- Connects two neighbouring heating coils in series inside a furnace's fibre lining.
- Coils: 1.2 mm FeCrAl wire, 14 mm outside and 11.6 mm bore. They stand parallel with their axes 33.3 mm apart and their ends level.
- The joint must include several end turns of each coil, since a single thin turn would burn through first.
- Room beyond the coil ends, where tightest: a covered pocket 28 mm long, 4 mm wide and 4.2 mm deep. It has no view of the hot cavity, so heat made there escapes poorly.
- Current: 6.1 A. No mechanical load beyond the coils' own movement.
- Air, with coils at up to 1,200 °C; the joint is not accessible after assembly.
- 2,520 a year.

Buried in fibre, the link must make less heat than the coils it joins. Wire of 2 mm carries the same 6.1 A with (1.2/2)² = 36 % of the element wire's heat per millimetre. Using the same FeCrAl alloy lets it weld to the coils and stand the same temperature.

- **Shape:** a plain staple, cut and bent twice. That suits 2,520 a year and needs no fittings.
- **Span:** the legs are 33.3 - 11.6 + 2 = 23.7 mm apart on centres. Each then lies against the near side of its coil's bore, touching the turns to be welded.
- **Legs:** 10 mm of straight wire reaches along the last three turns, so the current is spread over them.
- **Crown:** a 3 mm bend radius on the centre line keeps its top 4 mm above the coils, inside the 4.2 mm pocket. Overall length is 25.7 mm, against 28 mm of room.

The part in FreeCAD (millimetres):

```python
"""Coil link. A staple from one coil to the next; origin level with their ends."""

import math
import FreeCAD as App
import Part
from FreeCAD import Vector

COIL_D = 14
COIL_WIRE = 1.2
COIL_R = 101
COIL_ANGLES = [19 * (k - 3.5) for k in range(8)]
LINK_D = 2
LINK_BEND = 3
WELD_LEG, COIL_BORE = 10, COIL_D - 2 * COIL_WIRE  # the legs reach into the coils and are welded to their last three turns
LINK_SPAN = 2 * COIL_R * math.sin(math.radians(COIL_ANGLES[1] - COIL_ANGLES[0]) / 2) - COIL_BORE + LINK_D


def bent_wire(corners, d, radius):
    """Wire along the corners of its centre line."""
    corners = [Vector(*c) for c in corners]
    edges = []
    start = corners[0]
    for before, corner, after in zip(corners, corners[1:], corners[2:]):
        u = (before - corner).normalize()
        v = (after - corner).normalize()
        half = u.getAngle(v) / 2
        setback = radius / math.tan(half)
        bend_start = corner + u * setback
        bend_mid = corner + (u + v).normalize() * (radius / math.sin(half) - radius)
        bend_end = corner + v * setback
        edges.append(Part.LineSegment(start, bend_start).toShape())
        edges.append(Part.Arc(bend_start, bend_mid, bend_end).toShape())
        start = bend_end
    edges.append(Part.LineSegment(start, corners[-1]).toShape())
    path = Part.Wire(edges)
    section = Part.Wire(Part.makeCircle(d / 2, corners[0], corners[1] - corners[0]))
    return path.makePipeShell([section], True, False)


y = LINK_SPAN / 2
result = bent_wire([(0, -y, -WELD_LEG), (0, -y, LINK_BEND), (0, y, LINK_BEND), (0, y, -WELD_LEG)], LINK_D, LINK_BEND)
Part.show(result)
```
